Above a robot's rear door, the left and right body shells meet in a seam, and this link holds their edges together. Each shell carries a flat ABS rib, 6 mm thick and 18 mm wide, that ends at the seam. Both ribs lie at one height and have a 5 mm hole 12 mm from the seam, in the middle of their width. The link lies under them. It stays with the left shell, while the right one is taken off for service by an M4 × 12 screw put in from above, with no loose nut. The load is only what the thin shells spring apart by. 200 a year.

A loose nut is ruled out, so the link has to bring its own threads. In ABS an M4 thread would wear out after a few services, so I use aluminium plate, 4.76 mm thick. That gives nearly seven turns of thread, and the 12 mm screw still reaches right through it below the 6 mm rib.

It is a laser-cut strip, 40 × 14 mm with rounded corners, with two M4 threads 24 mm apart, drilled and tapped in a jig. The 14 mm width stays inside the 18 mm ribs. The length leaves 6 mm of plate beyond each thread, and the left half is the face that is bonded to its rib. The 5 mm holes in the ribs take up what the shells are out by.

CAD program (FreeCAD, mm):

```python
"""Lintel link."""

import FreeCAD as App
import Part
from FreeCAD import Vector


def pair(x, y):
    return [(x, y), (-x, y)]


PLATE = 4.76
LINK_SCREW = (12, 183)


def holes(piece, points, d):
    """Through holes along z in the piece."""
    for x, y in points:
        piece = piece.cut(Part.makeCylinder(d / 2, 2000, Vector(x, y, -1000)))
    return piece


def tapped_holes(piece, table):
    """Tapped through holes: {thread: points}."""
    for thread, points in table.items():
        piece = holes(piece, points, thread)
    return piece


LINK_TAPS = {4: pair(LINK_SCREW[0], 0)}

length = 2 * LINK_SCREW[0] + 16
link = Part.makeBox(length, 14, PLATE, Vector(-length / 2, -7, 0))
corners = [e for e in link.Edges if abs(e.BoundBox.ZLength - PLATE) < 0.01]
link = link.makeFillet(3, corners)
link = tapped_holes(link, LINK_TAPS)

result = link
Part.show(result)
```
